- Job: clamps a glass burette in its seat, guards it, and lets the user watch the piston.
- Datum: top of the seat's stop band, 53 across, mm.
- Seat thread: round, right-hand, crest 50, root 47.4, pitch 3, two turns from z 2.8. Above it the seat is a cone, 46 to 42 across, up to z 54.5.
- Burette cap: flange 26 across with its top at z 160.5, on which lies a 20 x 3 O-ring to be squeezed to 2.5. A 14 mm neck rises through the cover to z 170.5.
- Clamping force 100 N for good; 300 N briefly if the line is blocked.
- Fitted and removed by hand, without a torque limit.
- Splashes of dilute acid and alkali, 5 to 40 °C.
- 1,500 a year. The shop's moulds cannot unscrew a thread.

No one will measure torque here, so the clamping force must not depend on the hand. The rim runs down onto the seat's band and stops; the distance from rim to roof, 163 mm, then sets the ring's squeeze. That distance matters, so the rim is moulded 0.5 mm long and faced on a lathe with the roof against a stop.

The same set-up chases the thread, since the mould can't release one. Its groove is 50.4 mm across, and the wall outside it thickens to leave about 3.3 mm. Higher up, 2.4 mm is enough.

The roof is 3.5 mm thick. The ring presses 9.3 mm in from its edge: 100 N x 9.3 mm over 131 mm of edge gives about 3.5 MPa, and 10 MPa when the line is blocked. Both are low for copolyester, which is clear and tough; its creep still needs a test. A 16 mm hole passes the cap's neck with 1 mm to spare all round.

CAD program (CadQuery, mm):

```python
"""Burette cover."""

import math
import cadquery as cq


def tan(degrees):
    return math.tan(math.radians(degrees))


frame_top = 174
plate_t = 8
seat_z = frame_top + plate_t
seat_h = 62
seat_thread = 50
seat_root = 47.4
seat_pitch = 3
seat_band_h = 7.5
glass_z = seat_z + seat_h - 9
glass_l = 111.5
cap_z = glass_z + glass_l
cap_flange = 3.5
cap_ring_gap = 2.5
cover_z, cover_wall, cover_roof, cover_hole, cover_line = seat_z + seat_band_h, 2.4, 3.5, 16, 57.5
cover_mouth, cover_turns, cover_stock = 2, 4, 0.5  # the rim is faced to its distance from the roof
cover_groove = (50.4, 0.9)  # diameter, and width at its floor
cover_h = cap_z + cap_flange + cap_ring_gap + cover_roof - cover_z


def rounded_outline(points):
    """A polygon whose corners are (x, y) or (x, y, radius)."""
    sketch = cq.Sketch().polygon([p[:2] for p in points + points[:1]])
    for x, y, r in [p for p in points if len(p) > 2]:
        sketch.reset().vertices(cq.selectors.NearestToPointSelector((x, y, 0))).fillet(r)
    return sketch.reset()


def burette_cover_moulding():
    bead, ring, top_r, line_r, foot_r = 4, 13, 23.2, 25.6, 26.2
    outline = rounded_outline([
        (foot_r - cover_wall + 0.2, cover_mouth),
        (seat_thread / 2 + 0.25, cover_mouth),
        (seat_thread / 2 + 0.3, -cover_stock),
        (29.2, -cover_stock),
        (29.1, bead, 0.4),
        (28.6, bead + 0.5),
        (28.5, ring, 3),
        (foot_r, ring + 4, 4),
        (line_r, cover_line),
        (line_r - 0.3, cover_line + 0.3),
        (top_r, cover_h, 6),
        (cover_hole / 2, cover_h),
        (cover_hole / 2 - 0.05, cover_h - cover_roof),
        (top_r - cover_wall, cover_h - cover_roof, 4),
        (foot_r - cover_wall, ring + 4),
    ])
    return cq.Workplane("XZ").placeSketch(outline).revolve(360, (0, 0, 0), (0, 1, 0))


d, wide = cover_groove
mouth = seat_root / 2
half = wide / 2 + (d / 2 - mouth) * tan(30)
turn = (
    cq.Workplane("XZ")
    .polyline([(mouth, -half), (d / 2, -wide / 2), (d / 2, wide / 2), (mouth, half)])
    .close()
    .sweep(cq.Workplane(obj=cq.Wire.makeHelix(seat_pitch, seat_pitch, d / 2)), isFrenet=True)
)

cover = burette_cover_moulding().cut(cq.Workplane("XY").circle(seat_thread).extrude(-cover_stock))
for k in range(cover_turns):  # the shop's moulds have no unscrewing core, so the thread is chased
    cover = cover.cut(turn.translate((0, 0, k * seat_pitch)))

result = cover
```
